Job: the iron ring that a mower clutch's coil pulls 0.45 mm onto a turning rotor, and that rests against two brake shoes when the current is off. Radii are from the shaft's axis.

- Rotor side: flat face out to 65 mm, with 4 mm slot rows at 60.5, 48.5 and 35 mm. The flux must cross six times.
- Brake side: the shoes reach in to 72 mm. Fixed plastic parts start at 77.5 mm.
- Six leaf springs on the brake side, each held by a 5 mm rivet at 64 mm and pulling with 674 N. Nothing may stand proud of the rotor-side face, even after 0.43 mm of wear.
- Six rivet heads, 9.5 mm across, at 27 mm, each 39° clockwise of a spring's rivet seen from the brake side. They dip 0.7 mm below the brake-side face.
- A circlip turns inside, up to 26.4 mm.
- Torque 95 N m. 30,000 a year.

Both faces rub and both carry flux, so a flat ring of mild steel does the whole job. It is stamped from 4 mm DC01, ground to 3.9 mm and phosphated.

The outside is 152 mm: 4 mm under the shoes, and 1.5 mm clear of the plastic. The bore is 58 mm, with six notches of 11 mm diameter round the rivet heads, which gives each 0.75 mm of clearance.

Two rows of 4 mm slots, at 54.5 and 42 mm, lie midway between the rotor's rows and force the flux back and forth. Three 7 mm bridges remain in each row. At the outer one 95 N m puts at most 581 N on each, 21 MPa in shear.

The spring rivets' holes are 5.2 mm, countersunk to 9 mm in the rotor-side face, so that the rivets can be formed below the surface that wears.

CAD program (CadQuery, mm):

```python
"""Armature."""

import math
import cadquery as cq

ARMATURE_D, ARMATURE_T = 152, 3.9
ARMATURE_BORE = 58
RELIEF_D, RELIEF_R = 11, 2  # notches in its bore for the pulley rivets' heads
SLOT_W, BRIDGE = 4, 7
ARMATURE_ROWS = ((54.5, 8), (42, 70))  # radius, and angle of the first bridge
ROW_SLOTS = 3
SPRINGS = 6
SPRING_OFFSET, ARMATURE_RIVET_R = 23.5, 64
PULLEY_RIVET_R = 27
OUTER_REACH = math.sqrt(ARMATURE_RIVET_R**2 - SPRING_OFFSET**2)
INNER_REACH = math.sqrt(PULLEY_RIVET_R**2 - SPRING_OFFSET**2)
RIVET_HOLE = 5.2
SINK_D = 9


def polar(r, angle):
    return r * math.cos(math.radians(angle)), r * math.sin(math.radians(angle))


def spring_ends(r, reach):
    """The springs' rivets on one circle."""
    first = math.degrees(math.atan2(-reach, -SPRING_OFFSET))
    return [polar(r, first + 360 / SPRINGS * k) for k in range(SPRINGS)]


SPRING_PLACES = spring_ends(ARMATURE_RIVET_R, OUTER_REACH)
INNER_PLACES = spring_ends(PULLEY_RIVET_R, INNER_REACH)


def flux_slots(rows):
    """Rows of curved slots, parted by narrow bridges."""
    slots = cq.Workplane("XY")
    for r, first in rows:
        gap = math.degrees((BRIDGE + SLOT_W) / r)
        inner, outer = r - SLOT_W / 2, r + SLOT_W / 2
        for k in range(ROW_SLOTS):
            start = first + gap / 2 + 360 / ROW_SLOTS * k
            end = start + 360 / ROW_SLOTS - gap
            middle = (start + end) / 2
            slots = (
                slots.moveTo(*polar(outer, start))
                .threePointArc(polar(outer, middle), polar(outer, end))
                .tangentArcPoint(polar(inner, end), relative=False)
                .threePointArc(polar(inner, middle), polar(inner, start))
                .tangentArcPoint(polar(outer, start), relative=False)
                .close()
            )
    return slots.extrude(ARMATURE_T)


def is_bore_corner(edge):
    """Whether a notch meets the round bore at this upright edge."""
    c = edge.Center()
    return abs(math.hypot(c.x, c.y) - ARMATURE_BORE / 2) < 0.01 and abs(c.y) > 1


def armature_bore():
    return (
        cq.Workplane("XY")
        .circle(ARMATURE_BORE / 2)
        .extrude(ARMATURE_T)
        .pushPoints(INNER_PLACES)
        .circle(RELIEF_D / 2)
        .extrude(ARMATURE_T)
        .edges("|Z")
        .filter(is_bore_corner)
        .fillet(RELIEF_R)
    )


armature = (
    cq.Workplane("XY")
    .circle(ARMATURE_D / 2)
    .extrude(ARMATURE_T)
    .cut(armature_bore())
    .cut(flux_slots(ARMATURE_ROWS))
)

# rivet holes, sunk from below; the YX plane faces down and swaps x and y
result = (
    armature.copyWorkplane(cq.Workplane("YX"))
    .pushPoints([(y, x) for x, y in SPRING_PLACES])
    .cskHole(RIVET_HOLE, SINK_D, 90)
)
```
